Each press of a push-push latch must turn this piece by one step of 30 degrees. It turns on a 2.5 mm journal and rests on a 3.2 mm thrust face, the zero for heights. Round it is a fixed ratchet ring, 6 mm inside and 8.4 outside, in an 8.6 mm room. The ring's lower edge is at 1.6 at rest and has twelve stations: slots 1.2 wide, deep and shallow by turns, with 45 degree ramps between that rise anticlockwise, seen from above.

A button comes down from above with a ring of 90 degree V teeth, 5.9 outside and 2.6 inside, their crests at 5.3 at rest and their valleys at 6.0. At rest the valleys lie 7.5 degrees anticlockwise of this piece's ridges. The piece must leave the slots after 4.0 mm of travel and then snap round. It carries about 10 N, with sliding contact on narrow edges. One per latch, 500 a year.

Narrow edges slide under load at every press, so the cam is 420 stainless, turned, milled and hardened.

Three blades at 120 degrees always meet the same kind of station, deep or shallow, and share the load evenly. They are 1.1 mm wide for the 1.2 mm slots, which is enough play to leave them unground after hardening. At 8 mm across they cover nearly all of the ring's 8.4 mm crown.

Each blade's top slopes at 45 degrees to match the ramps, up to a ridge on one side. The ridges stand 5.6 above the thrust face. With the ring's edge at 1.6, they clear it after exactly 4.0 mm. The slope then turns the cam into the button's valleys.

The 4.8 mm hub passes inside the ring's 6 mm bore, and its 2.6 mm bore turns freely on the journal. The blades' roots have 0.75 mm fillets.

CAD program (CadQuery, mm):

```python
"""Indexing cam. The origin is on its axis, 32.56 mm below the thrust face, which is at CAM_Z."""

from math import hypot, radians, sin
import cadquery as cq

BODY_H = 51.5
RIM_H = 4.5
DISH_DEPTH = 10
RIM_GAP = 0.15
LID_Z = BODY_H + RIM_GAP
LID_FLOOR = RIM_H - DISH_DEPTH
CAP_H = 3
PROUD = 2.5
STALK_D = 5.9
TOOTH_LEAD = 7.5
STROKE = 4.4
PIN_D = 1
PIN_WEB = 0.5
CAP_TOP_Z = LID_Z + LID_FLOOR + PROUD
COVER = 1.2
RATCHET_TOP_Z = CAP_TOP_Z - CAP_H - STROKE
PIN_Z = RATCHET_TOP_Z - COVER - PIN_D / 2
VALLEY_Z = PIN_Z - PIN_D / 2 - PIN_WEB
DROP = STALK_D / 2 * sin(radians(TOOTH_LEAD))  # the blades' fall into the cap's valleys, which is the click
RIDGE_Z = VALLEY_Z - DROP
BLADES, BLADE_W, BLADE_H, BLADE_R, CAM_D, CAM_HUB_D, CAM_H, CAM_BORE = 3, 1.1, 2.6, 0.75, 8, 4.8, 5.6, 2.6
CAM_Z = RIDGE_Z - CAM_H

blade_z, top_z, side = RIDGE_Z - BLADE_H, RIDGE_Z - BLADE_W, BLADE_W / 2

cam = cq.Workplane("XY", origin=(0, 0, blade_z)).circle(CAM_HUB_D / 2).extrude(top_z - blade_z)
blade = cq.Workplane("XY", origin=(0, 0, blade_z)).box(
    CAM_D, BLADE_W, top_z - blade_z, centered=(False, True, False)
)
for k in range(BLADES):
    cam = cam.union(blade.rotate((0, 0, 0), (0, 0, 1), k * 360 / BLADES))
cam = (
    cam.edges("|Z")
    .filter(lambda e: hypot(e.Center().x, e.Center().y) < CAM_D / 2)
    .fillet(BLADE_R)
)

# Each blade rises at 45 degrees to a ridge on its leading side
ridge = (
    cq.Workplane("YZ", origin=(0, 0, top_z))
    .polyline([(-side, 0), (side, 0), (side, BLADE_W)])
    .close()
    .extrude(CAM_D)
)
for k in range(BLADES):
    cam = cam.union(ridge.rotate((0, 0, 0), (0, 0, 1), k * 360 / BLADES))

base = cq.Workplane("XY", origin=(0, 0, CAM_Z))
cam = (
    cam.union(base.circle(CAM_HUB_D / 2).extrude(blade_z - CAM_Z))
    .intersect(base.circle(CAM_D / 2).extrude(CAM_H))
    .cut(base.circle(CAM_BORE / 2).extrude(CAM_H))
)

result = cam
```
